Once the coils are in a motor's stator, something must close each slot so that no wire can touch the tooth tips or come out toward the rotor, which turns 0.4 mm inside the 80 mm stator bore. The slot has a 0.25 mm insulating liner, open by 2.5 mm in line with the slot's mouth; inside the liner the space begins 1.25 mm outside the bore, 6.2 mm wide with 1.25 mm corner radii, and widens to 9.4 mm at the floor. The core is 105 mm long and its liners stand out 4 mm at each end; with 24 slots a motor and 4,000 motors a year we need 96,000; they are varnished in with the coils and may see 145 °C.

The closure has to bridge a 2.5 mm opening and insulate it, without taking much room from the wires. It is a shallow channel of 0.25 mm polyester film, die cut and creased hot, which is cheap at 96,000 a year.

Its back is 6.2 mm wide and laps the liner's edges by nearly 2 mm on each side of the opening, so no wire faces bare steel. The slot narrows toward the bore, so the channel can't pass through the mouth.

The two legs reach to 5 mm outside the bore, which makes the channel 3.75 mm deep. They lie against the liner's sides and keep the strip square while it is drawn in with the coils. Legs down to the floor would only line the slot a second time and take room from the copper. The length is 113 mm, the same as the liner's, so the insulation stays closed right out to the cuff ends.

The model, in OpenSCAD:

```openscad
// Slot wedge.

$fn = 96;

CORE_L = 105;
// Slot corners: x, half width, corner radius
SLOT_TOP = [1, 3.3, 1.5];
SLOT_FLOOR = [14, 5, 3];
PAPER = 0.25;
CUFF = 4;
WEDGE_DEPTH = 5;

// Widening of each slot wall along x
FLARE = (SLOT_FLOOR[1] - SLOT_TOP[1]) / (SLOT_FLOOR[0] - SLOT_TOP[0]);

// Height at x of the centre of a circle of radius r that touches the slot wall
function centre_y(x, r) =
    SLOT_TOP[1] + FLARE * (x - SLOT_TOP[0]) - r * sqrt(1 + FLARE * FLARE);

// A stator slot, from the bore outward along x.
module slot(inset = 0) {
    top_r = SLOT_TOP[2];
    floor_r = SLOT_FLOOR[2];
    hull()
        for (corner = [[SLOT_TOP[0] + top_r, top_r], [SLOT_FLOOR[0] - floor_r, floor_r]],
             side = [-1, 1])
            translate([corner[0], side * centre_y(corner[0], corner[1])])
                circle(r = corner[1] - inset);
}

module wedge_section() {
    intersection() {
        difference() {
            slot(PAPER);
            slot(2 * PAPER);
        }
        translate([0, -SLOT_FLOOR[1]])
            square([WEDGE_DEPTH, 2 * SLOT_FLOOR[1]]);
    }
}

linear_extrude(height = CORE_L + 2 * CUFF, center = true)
    wedge_section();
```
